Needed: 40 a year, two for each vehicle. The part closes the back of a front wheel's upright and holds the sensor that counts the wheel's turns.

Datum: the upright's rear face is z 0, positive toward the axle, on the wheel's axis.

- Upright: 116 mm square with rounded corners, and a round recess 80 mm across and 3.5 mm deep.
- Four M8 screws come through it on a 92 mm square and end at z −14. They hold the whole bearing stack together, so they need a thread here for about 16 kN each.
- The axle carries a 6 mm magnet whose face turns at z 4.
- Sensor: M12 × 1 thread, 19 mm long under its shoulder, fitted from outside. It must sit on the axis, 1 mm from the magnet.
- Road spray, salt and stones.

Three neighbours meet in one thickness. The sensor's tip belongs at z 3, 1 mm short of the magnet, and its thread is 19 mm long, so its shoulder must seat at z −16. A flange 16 mm thick does that without a spacer.

The same 16 mm gives the M8 screws 14 mm of thread and keeps their ends 2 mm inside. With half of the thread's cylinder in shear, 16,000 / (π × 8 × 14 × 0.5) = 91 MPa, which 6061-T6 bears.

A spigot of 79.94 mm, 3 mm high, centres the part in the recess and so puts the sensor on the axis. Its edge is chamfered by 0.5 mm to find the recess. The flange follows the upright's 116 mm square.

I mill spigot, seating face and the sensor's bore from plate in one clamping, so they come out true to each other. The outer face lies underneath then; a second clamping faces it to 16 mm, which sets the sensor's gap. The threads are cut in a jig, and anodising guards it against salt.

The part in CadQuery (millimetres):

```python
"""Hub cap."""

import cadquery as cq

LEAD_IN = 0.5

UPRIGHT_HALF = 58
SPIGOT = (80, 3)
UPRIGHT_SCREWS = (92, 92)
HUB_CAP_T = 16
HUB_CAP_SPIGOT = SPIGOT[0] - 0.06

cap = (
    cq.Workplane("XY")
    .rect(2 * UPRIGHT_HALF, 2 * UPRIGHT_HALF)
    .extrude(-HUB_CAP_T)
    .edges("|Z")
    .fillet(12)
)

spigot = (
    cq.Workplane("XY")
    .circle(HUB_CAP_SPIGOT / 2)
    .extrude(SPIGOT[1])
    .faces(">Z")
    .edges()
    .chamfer(LEAD_IN)
)

result = (
    cap.union(spigot)
    .faces(">Z")
    .workplane(origin=(0, 0, 0))
    .hole(12)
    .faces("<Z")
    .workplane(origin=(0, 0, 0))
    .rarray(*UPRIGHT_SCREWS, 2, 2)
    .hole(8)
)
```
